- Function: holds one end of a 6.3 kg battery down in a mower's control box, two to a battery; 2,000 a year.
- Datum: middle of the battery's base, on the box floor.
- Battery: 181 mm long, 77 mm deep, 167 mm high. Its terminals fill the front top corners, from 16.5 mm ahead of the middle.
- Floor thread: M6, 108 mm from the middle along the battery's length. Room on the floor ends 124 mm out, where the next battery's fixing may start.
- Box wall 44 mm in front of the middle; electrics plate 43 mm behind it, with nuts on its front that stand out to 41.5 mm from the middle.
- Lid underside: 176 mm above the floor.
- A foam pad, 4 mm when squeezed, lies on the battery.
- Load: 5 g in any direction, on slopes up to 45°.
- Fitted from above. The box hangs at the tail, where weight is unwelcome.

One bolt from above has to hold the battery down, endways and sideways. A Z-shaped strip does the first two: a foot under the bolt, an upright at the battery's end, and a 24 mm tongue over the foam. Two arms fold round the corners for the third, 16 mm along each flank with 0.8 mm of play.

At 5 g straight up each clamp takes half of 309 N. The foam presses 24 mm inboard of the bolt's flange. In 2 mm aluminium, a strip 24 mm wide all the way down would see 155 × 24 / 16 mm³ = about 230 MPa there, over the roughly 190 MPa yield of 5052-H32, and start to bend for good at about 4 g. So from the arms down to the end of the foot the strip is 36 mm wide: 155 × 24 / 24 mm³ = 155 MPa, for about 3 g more a clamp. Further up the lever is 15 mm at most, and 24 mm of width is enough: 155 × 15 / 16 mm³ = 145 MPa. How it holds endways and sideways at 5 g is to be tested.

At the top the strip is 24 mm wide, which stays 4.5 mm clear of the terminal corner. Over the arms the clamp reaches 41.3 mm from the middle, inside both walls but only 0.2 mm short of the plate's nuts; its play round the battery lets it be eased past them. Its top ends at 173 mm, under the lid. It is cut flat by laser, folded and tumbled to take off the edges.

CAD program (CadQuery, mm):

```python
"""Battery clamp. A Z over the battery's end, with two arms round its corners."""

import cadquery as cq

THIN = 2
CLEAR = {3: 3.4, 4: 4.5, 5: 5.5, 6: 6.6, 8: 9, 10: 11}  # clearance holes by thread
BATTERY = (77, 181, 167)
BATTERY_PLAY = 0.8
CLAMP_W, CLAMP_BOLT, PAD_GAP = 24, 108, 4
FOOT_W, ARM_Z = 36, 24  # the strip is wider below the arms, as it bends most at the bolt; the arms' lower edge


def block(width, y, z):
    """A block centred on x that spans the ranges y and z."""
    return cq.Workplane("XY", origin=(0, y[0], z[0])).box(
        width, y[1] - y[0], z[1] - z[0], centered=(True, False, False)
    )


end, flank, top = BATTERY[1] / 2 + BATTERY_PLAY, BATTERY[0] / 2 + BATTERY_PLAY, BATTERY[2] + PAD_GAP

hook = (
    block(CLAMP_W, (end - 24, end + THIN), (ARM_Z, top + THIN))
    .edges("|X and >Y and >Z")
    .fillet(2 * THIN)
    .cut(block(CLAMP_W, (end - 24, end), (ARM_Z, top)).edges("|X and >Y and >Z").fillet(THIN))
)

foot = (
    block(FOOT_W, (end, CLAMP_BOLT + 12), (0, ARM_Z))
    .edges("|X and <Y and <Z")
    .fillet(2 * THIN)
    .cut(block(FOOT_W, (end + THIN, CLAMP_BOLT + 12), (THIN, ARM_Z)).edges("|X and <Y and <Z").fillet(THIN))
)

arms = (
    block(2 * (flank + THIN), (end - 16, end + THIN), (ARM_Z, ARM_Z + CLAMP_W))
    .edges("|Z and >Y")
    .fillet(2 * THIN)
    .cut(block(2 * flank, (end - 16, end), (ARM_Z, ARM_Z + CLAMP_W)).edges("|Z and >Y").fillet(THIN))
)

bolt_hole = cq.Workplane("XY").center(0, CLAMP_BOLT).circle(CLEAR[6] / 2).extrude(THIN)

result = hook.union(foot).union(arms).cut(bolt_hole)
```
